- Plugs the probe seal of a capped test point, and lets a tether plate swivel on the cap.
- Datum: the cap's outer face, depths measured inward.
- Cap: a 4.5 mm hole through 8 mm of steel, countersunk to 4.8 mm outside and 5.9 mm inside. The inner face lands on the test point, so nothing may stand out of it.
- Passage beyond: 3 mm bore.
- Seal: O-ring of 1.9 mm cord in a 6 mm pocket, middle 12.05 mm deep under pressure, open bore 2.2 mm.
- Valve ball: top 15 mm deep; it must not be touched.
- Tether plate: 0.6 mm thick with a 6.2 mm hole, lying on the outer face. It must turn freely and stay on.
- At 630 bar the oil pushes the pin outward with about 420 N.
- Weather and oil. Make 50,000 a year.

Before staking, every diameter falls toward the tip, which suits cold heading: far less waste than turning, and quick at 50,000 a year. The wire is cold-heading steel C10C. Shank and sealing tip are ground, and the pin is zinc plated.

The tip is 2.9 mm, which squeezes the O-ring by 0.35 mm, or 18%. It ends 14.5 mm deep, 0.5 mm short of the ball. A 20° cone narrows it to 2.0 mm, so it starts inside the O-ring's 2.2 mm bore and does not nick it.

The 4.53 mm shank is a press fit. Its end is staked out to 5.5 mm in the inner countersink, 0.2 mm below the face. Against 420 N the staked rim shears at about 61 MPa.

Outside, a 5.6 mm shoulder, 0.9 mm high, gives the plate 0.3 mm of end play. The 7.2 mm domed head keeps it on.

The part in CadQuery (millimetres):

```python
"""Cap pin."""

from math import radians, tan
import cadquery as cq

SEAL_LEAD = 20  # degrees to the axis, on the cones that lead into an O-ring or its bore
THROAT_D = 3
PIN_HOLE_D = 4.5
HEAD_D, HEAD_H, HEAD_R, HEAD_EDGE = 7.2, 2.4, 1.5, 0.2
SHOULDER_D, SHOULDER_H = 5.6, 0.9
SHANK_D, SHANK_L = PIN_HOLE_D + 0.03, 7.8  # press fit, 0.05 tight with the zinc
STAKE_D, STAKE_STOCK = 5.5, 0.2  # the shank's end is staked into the cap's floor
TIP_D, TIP_END_D, PIN_L = THROAT_D - 0.1, 2, 14.5  # seals in the probe O-ring and ends 0.5 clear of the ball


def rise(d1, d2, angle):
    """Height of a cone between two diameters, at an angle to the end face."""
    return abs(d1 - d2) / 2 * tan(radians(angle))


def lead(d1, d2):
    """Length of a seal's lead-in cone between two diameters."""
    return rise(d1, d2, 90 - SEAL_LEAD)


PIN_HEAD = [(SHOULDER_D, 0), (SHOULDER_D, SHOULDER_H), (HEAD_D, SHOULDER_H), (HEAD_D, SHOULDER_H + HEAD_H)]
PIN_TIP = [(TIP_END_D, -PIN_L), (TIP_D, lead(TIP_D, TIP_END_D) - PIN_L)]
PIN_SHANK = [(TIP_D, -SHANK_L - STAKE_STOCK), (SHANK_D - STAKE_STOCK, -SHANK_L - STAKE_STOCK), (SHANK_D, -SHANK_L), (SHANK_D, 0)]
PIN_SHANK_STAKED = [(TIP_D, -SHANK_L), (STAKE_D, -SHANK_L), (SHANK_D, rise(STAKE_D, SHANK_D, 45) - SHANK_L), (SHANK_D, 0)]


def half_section(outline):
    """The half section between an outline and the axis."""
    points = [(0, outline[0][1]), *[(d / 2, z) for d, z in outline], (0, outline[-1][1])]
    return cq.Workplane("XZ").polyline(points).close()


staked = True

pin = (
    half_section(PIN_TIP + (PIN_SHANK_STAKED if staked else PIN_SHANK) + PIN_HEAD)
    .revolve(360, (0, 0, 0), (0, 1, 0))
    # the head's lower edge, then its crown
    .edges(cq.selectors.RadiusNthSelector(-1))
    .edges("<Z")
    .fillet(HEAD_EDGE)
    .faces(">Z")
    .edges()
    .fillet(HEAD_R)
)

result = pin
```
